- Closes the recess with the charging socket and main switch in the back of a restaurant robot. Staff open it by hand, often daily, without tools.
- Datum: the middle of the recess's mouth, which is 90 x 54 mm with 7 mm corners and narrows slightly inwards. The rim round it is 1.7 mm wide.
- The socket ends 10.5 mm inside the mouth, the switch 12.5 mm.
- The robot's rear wall lies 14.5 mm outside the mouth. Its opening is 64 mm high and 100 mm wide, narrowing to 98 mm at the bottom and 97 mm at the top, with 12 mm corners.
- From 7 mm below the middle upwards, the wall leans in by 9 degrees. Towards the sides of the opening it curves inwards by 0.2 mm.
- It should look like part of the wall and keep wiping water and splashes out.
- 2,000 a year.

A soft moulding can be its own seal, spring and catch, so I use one piece of TPE without hinge or latch. A hollow collar plugs 5 mm into the recess. It is about 0.6 mm larger than the mouth and holds by its squeeze. It stops 5.5 mm short of the socket and 7.5 mm short of the switch. Its wall starts at 2.25 mm, thin enough to give.

A plain collar would have nothing to stop it at that depth: a firm push could drive the lid in by 5.5 mm, until it met the recess's rim. So the collar has a step outside the mouth, 93 x 57 mm, that rests on the rim. The step is left out for 30 mm below the notch, so that a nail still gets behind the lid.

The collar carries a 3 mm lid out to the rear wall. The lid follows the wall's lean and sits 0.3 mm below its face, so a passing cloth doesn't catch it. It has to bend just where the wall does, 7 mm below the middle: with a bend 2 mm higher it would be flush in the middle and stand 0.2 mm proud at the sides. Here it lies 0.3 mm deep in the middle and still just below the wall at the sides, where the wall curves in by 0.2 mm. A gap of 0.5 mm all round lets it drop into the opening. A notch 22 mm wide in the top edge takes a fingernail. The collar is drafted by 0.6 degrees inside and out, and is open at its inner end for the mould's core.

The part in build123d (millimetres):

```python
"""Port cover. A soft lid that follows the rear wall and plugs into the recess.

The origin lies 20 mm inside the middle of the recess's mouth; z points out of the robot and y up.
"""

from build123d import *

DEPTH = 519
WALL = 3
REAR_EDGE_Z = 155
TAIL = DEPTH / 2
PORT_W, PORT_FROM, PORT_TO, PORT_R = 100, 130, 194, 12
PANEL_Y = -225
PANEL_DEPTH = 20
PANEL_Z, PORT_FACE = (PORT_FROM + PORT_TO) / 2, TAIL + PANEL_Y - 0.3


def port_outline(inset=0):
    """The opening in the rear wall, in x and height above the floor; it is widest 7 mm below its middle, for draft."""
    half, low, high = PORT_W / 2 - inset, PORT_FROM + inset, PORT_TO - inset
    with BuildSketch() as outline:
        Polygon((half - 1, low), (half, REAR_EDGE_Z), (half - 1.5, high), (1.5 - half, high), (-half, REAR_EDGE_Z), (1 - half, low), align=None)
        fillet([v for v in outline.vertices() if abs(v.Y - REAR_EDGE_Z) > 1], PORT_R - inset)
    return outline.sketch


def behind_port(face):
    """All that lies inside the port cover's face, which leans in from 7 mm below the middle upwards, as the wall does."""
    knee = REAR_EDGE_Z - PANEL_Z
    with BuildPart() as room:
        with BuildSketch(Plane.YZ):
            Polygon((-100, -60), (100, -60), (100, face - 0.16 * (100 - knee)), (knee, face), (-100, face - 1.5), align=None)
        extrude(amount=150, both=True)
    return room.part


with BuildPart() as cover:
    with BuildSketch(Plane.XY.offset(PANEL_DEPTH)):  # a step that rests on the recess's rim
        RectangleRounded(PORT_W - 7, PORT_TO - PORT_FROM - 7, 8.5)
    extrude(amount=20, taper=-0.6)
    with BuildSketch(Plane.XY.offset(PANEL_DEPTH)):  # it is left out below the notch, for the nail
        with Locations((0, PORT_TO - PANEL_Z)):
            Rectangle(30, 12)
    extrude(amount=21, taper=0.6, mode=Mode.SUBTRACT)
    with BuildSketch(Plane.XY.offset(PANEL_DEPTH - 5)):
        RectangleRounded(PORT_W - 9.5, PORT_TO - PORT_FROM - 9.5, 7.2)  # 0.6 tight
    extrude(amount=25, taper=-0.6)
    with BuildSketch(Plane.XY.offset(PANEL_DEPTH - 5)):
        RectangleRounded(PORT_W - 14, PORT_TO - PORT_FROM - 14, 5)
    extrude(amount=26, taper=0.6, mode=Mode.SUBTRACT)
    add(behind_port(PORT_FACE - 1), mode=Mode.INTERSECT)
    with BuildPart():
        with BuildSketch():
            with Locations((0, -PANEL_Z)):
                add(port_outline(0.5))
            with Locations((0, PORT_TO - PANEL_Z)):  # a notch for a fingernail
                SlotOverall(22, 6, mode=Mode.SUBTRACT)
        extrude(amount=40)
        add(behind_port(PORT_FACE), mode=Mode.INTERSECT)
        add(behind_port(PORT_FACE - WALL), mode=Mode.SUBTRACT)

result = cover.part
```
